A powered leg suit has a backpack on two trays, held above its waist block by two equal uprights. This is one upright. Heights count from the suit's hinge axis.

- The waist block and both trays meet its front on one flat plane.
- Waist block: M5 threads at heights 60 and 90, reached from behind. The block's pocket has its floor at 45.
- Trays: M4 x 10 screws come from the front, through 2.3 mm sheet, at 130, 312, 368 and 454.
- All six holes lie on one vertical line. Cables and covers leave 8 mm to either side of it, and 20 mm behind the plane. At the waist block, where the bolt heads stand, there are 28 mm behind the plane.
- Load: the shoulder straps can carry the whole suit, which puts a forward pull of 75 N on each upright at height 430. They also keep the suit from tipping back when both hip drives push the thighs back, with up to 50 N m each. Between the belt, at height 82, and the straps that is 50 N m / 0.348 m = 144 N more on each upright.
- Twenty are needed a year.

The strap pull bends the upright most at the upper waist bolt: (75 + 144) N x 340 mm = 74.5 N m. A stock 15.875 mm square bar fits the room on both sides and behind. With the 5.5 mm bolt hole taken out, its section modulus there is 436 mm³, so the stress is 171 MPa. 6061-T6 yields at about 276, so a solid bar of the common grade will do and nothing needs milling.

The bar is sawn to 412 mm. It starts 5 mm above the pocket's floor and ends 8 mm past the top screw. A jig places all the holes: two plain ones right through for the M5 bolts, and four M4 threads in the front face. These are 10 mm deep, as the screws reach 7.7 mm in, and the tap drill stops 3.8 mm short of the rear face. The bar is anodised black.

The model, in FreeCAD:

```python
"""Spine bar."""

import FreeCAD as App
import Part
from FreeCAD import Vector

PITCH = {2: 0.4, 2.5: 0.45, 3: 0.5, 4: 0.7, 5: 0.8, 6: 1, 8: 1.25}
CLEAR = {2: 2.2, 2.5: 2.7, 3: 3.4, 4: 4.5, 5: 5.5, 6: 6.6}
SPINE_Z = (50, 462)
SPINE_SIDE = 15.875
SPINE_BOLT_Z, PLATE_SCREW_Z = (60, 90), (130, 312, 368, 454)
X = Vector(1, 0, 0)


def about(half, middle=0):
    return middle - half, middle + half


def drill(shape, d, spots, span):
    way = X if span[1] > span[0] else -X
    holes = [Part.makeCylinder(d / 2, abs(span[1] - span[0]), Vector(span[0], y, z), way) for y, z in spots]
    return shape.cut(holes)


def tap(shape, d, spots, span):
    """A blind tapped hole, with the tap drill three pitches deeper."""
    shape = drill(shape, d, spots, span)
    return drill(shape, round(d - PITCH[d], 1), spots, (span[0], span[1] + (3 if span[1] > span[0] else -3) * PITCH[d]))


p = Part.makeBox(SPINE_SIDE, SPINE_SIDE, SPINE_Z[1] - SPINE_Z[0], Vector(-SPINE_SIDE / 2, -SPINE_SIDE / 2, SPINE_Z[0]))
p = drill(p, CLEAR[5], [(0, z) for z in SPINE_BOLT_Z], about(SPINE_SIDE))
p = tap(p, 4, [(0, z) for z in PLATE_SCREW_Z], (SPINE_SIDE / 2, SPINE_SIDE / 2 - 10))

result = p
Part.show(result)
```
